Two springs press a floating screwdriver down onto its work. Each one sits round a fixed upright rod and needs a seat at the rod's top, which also has to limit the float.

- Rod: 8 mm in diameter, ending in a shoulder with an M5 stud 11 mm long. A lock nut 6.2 mm high must fit on the stud with its thread fully used.
- Spring: 14 mm outside, 11.6 inside, six turns of 1.2 mm wire, 23 mm free, 1.9 N/mm.
- The spring's lower end rests on a flat aluminium post, 22 mm square with an 8.5 mm bore, which rises with the driver. At rest its top is 19 mm below the rod's shoulder.
- The float must end firmly after 8 mm, before the spring closes.
- At that stop the drive can push with 120 N, shared by two rods.
- Indoors, in view of the operator. Yearly need: 800.

One turned piece can be both spring seat and stop. A flange 15 mm across takes the 14 mm spring, and an 11 mm long sleeve hangs from it inside the coils. With 19 mm between shoulder and post, the sleeve leaves exactly 8 mm of float. The spring is then 11 mm long, while its six turns would close at about 7.2.

The sleeve is 11 mm outside, 0.3 mm clear of the spring on each side, and its 8.1 mm bore slips over the rod. It meets the post on a ring from 8.5 to 11 mm, or 38 mm². Half of 120 N gives 1.6 MPa there, which won't mark aluminium.

The flange is 3 mm thick with a 5.5 mm hole, and the nut clamps it on the rod's shoulder. That leaves 1.8 mm of stud above the nut. Free-cutting steel suits a small lathe part, and nickel plating keeps it from rusting.

CAD program (build123d, mm):

```python
"""Spring cap. Seats the float spring; its sleeve ends the float.

Heights are from the machine's bench; the rod's shoulder lies at ROD_TOP.
"""

from build123d import *

POST_TOP = 417
ROD_D = 8
ROD_TOP = 436
FLOAT = 8
SPRING_CAP_T = 3
CLEARANCE = {2: 2.4, 2.5: 2.9, 3: 3.4, 4: 4.5, 5: 5.5, 6: 6.6, 8: 9}


def outline(plane, corners):
    """A sketch through corners (u, v) or (u, v, radius)."""
    points = [c[:2] for c in corners]
    clockwise = sum(a[0] * b[1] - a[1] * b[0] for a, b in zip(points, points[1:] + points[:1])) < 0
    with BuildSketch(plane) as sketch:
        Polygon(*(points[::-1] if clockwise else points), align=None)
        for u, v, radius in (c for c in corners if len(c) > 2 and c[2]):
            fillet(sketch.vertices().sort_by_distance((u, v, 0))[0], radius)
    return sketch.sketch


def turned(profile, mode=Mode.ADD):
    """A body of revolution about Z through corners (diameter, z) or (diameter, z, radius)."""
    revolve(outline(Plane.XZ, [(c[0] / 2, *c[1:]) for c in profile]), Axis.Z, mode=mode)


low, top = POST_TOP + FLOAT, ROD_TOP + SPRING_CAP_T
with BuildPart() as part:
    turned([(ROD_D + 0.1, low), (11, low), (11, ROD_TOP), (15, ROD_TOP), (15, top - 1), (13, top), (CLEARANCE[5], top), (CLEARANCE[5], ROD_TOP), (ROD_D + 0.1, ROD_TOP)])

result = part.part
```
